The pin that lifts concrete segments hangs from a steel hub that swings on a fixed 60 mm shaft, made to 59.95 mm. We need the bearing between them, one at each end of the hub, four a year.

The hub is 140 mm long with a straight 70 mm bore and a 100 mm outside diameter. A locating collar of 90 mm diameter sits on the shaft, 5.5 mm from each hub face, and the bearing must also take side thrust there.

Breaking a segment loose puts 37 kN on each bearing with the hub standing still. Swinging is slow: ±10° at 5° per second, with up to 24 kN on each from the load and the tilting force together. Grease enters at the middle of the hub and has to reach both bearings. Cement dust is in the air.

Slow swinging under high load suits a plain greased bush; rolling bearings would wear in one spot over so short a swing. Phosphor bronze, turned from bar, takes it: grease grooves leave 51 of the 60 mm to carry, and 37,000 / (51 × 45) = 16.1 MPa.

The body is 45 mm long. Two of them leave 50 mm free in the middle of the hub, a store that feeds grease outward through both bearings and pushes dust out.

From a plain bore the grease would miss the loaded side. The hub hangs on the top of the shaft, so grease leaves through the slack underneath, and a swing of 5 mm each way doesn't carry it up. So the top of the bore has three lengthwise grooves, 3 mm wide and 1.5 mm deep, open at the inner end and stopping 5 mm short of the flange's outer face. They lie 20° apart, as far as the hub swings from end to end, so that together they grease the whole top of the shaft. The bush is pressed in with them uppermost.

A flange of 85 × 5 mm covers the hub's face and takes the thrust. It leaves 0.5 mm to the collar.

The outside is 0.09 mm over the hub's 70 mm bore for a press fit. Pressing squeezes the bush, so its bore is turned 0.09 mm over 60. It closes by 0.07 to 0.09 mm, which leaves a running fit of 0.05 to 0.07 mm on the 59.95 mm shaft. Chamfers of 1 mm lead it in.

CAD program (build123d, mm):

```python
"""Pivot bush."""

import math
from build123d import *

TIGHT = 0.09
PIVOT_D = 60
PIVOT_BUSH = (70, 45)
BUSH_FLANGE = (85, 5)
GREASE_GROOVE = (3, 1.5, 20)  # wide, deep, degrees apart


def contour(start, runs, leads, way):
    """(radius, z) along runs of (diameter, length) or (diameter, diameter, length), with a lead-in chamfer at each end."""
    points, z = [], start
    for run in runs:
        for point in ((run[0] / 2, z), (run[-2] / 2, z + run[-1])):
            if not points or math.dist(point, points[-1]) > 1e-6:
                points.append(point)
        z += run[-1]
    if leads[0]:
        points[:1] = [(points[0][0] + way * leads[0], start), (points[0][0], start + leads[0])]
    if leads[1]:
        points[-1:] = [(points[-1][0], z - leads[1]), (points[-1][0] + way * leads[1], z)]
    return points


def shaft(start, *runs, leads=(1, 1)):
    return contour(start, runs, leads, -1)


def bore(start, *runs, leads=(1, 1)):
    return contour(start, runs, leads, 1)


def half_section(outside, *bores):
    """The face that is revolved about z."""
    with BuildSketch(Plane.XZ) as section:
        for line in (outside, *bores):
            Polygon((0, line[0][1]), *line, (0, line[-1][1]), align=None, mode=Mode.ADD if line is outside else Mode.SUBTRACT)
    return section.sketch


with BuildPart() as bush:
    revolve(half_section(shaft(-BUSH_FLANGE[1], BUSH_FLANGE, (PIVOT_BUSH[0] + TIGHT, PIVOT_BUSH[1])),
                         bore(-BUSH_FLANGE[1], (PIVOT_D + TIGHT, BUSH_FLANGE[1] + PIVOT_BUSH[1]))), Axis.Z)  # the bore closes to size when it is pressed in
    with PolarLocations(0, 3, start_angle=180 - GREASE_GROOVE[2], angular_range=3 * GREASE_GROOVE[2]):  # about -x, which is pressed in uppermost
        Box((PIVOT_D + TIGHT) / 2 + GREASE_GROOVE[1], GREASE_GROOVE[0], PIVOT_BUSH[1], align=(Align.MIN, Align.CENTER, Align.MIN), mode=Mode.SUBTRACT)

result = bush.part
```
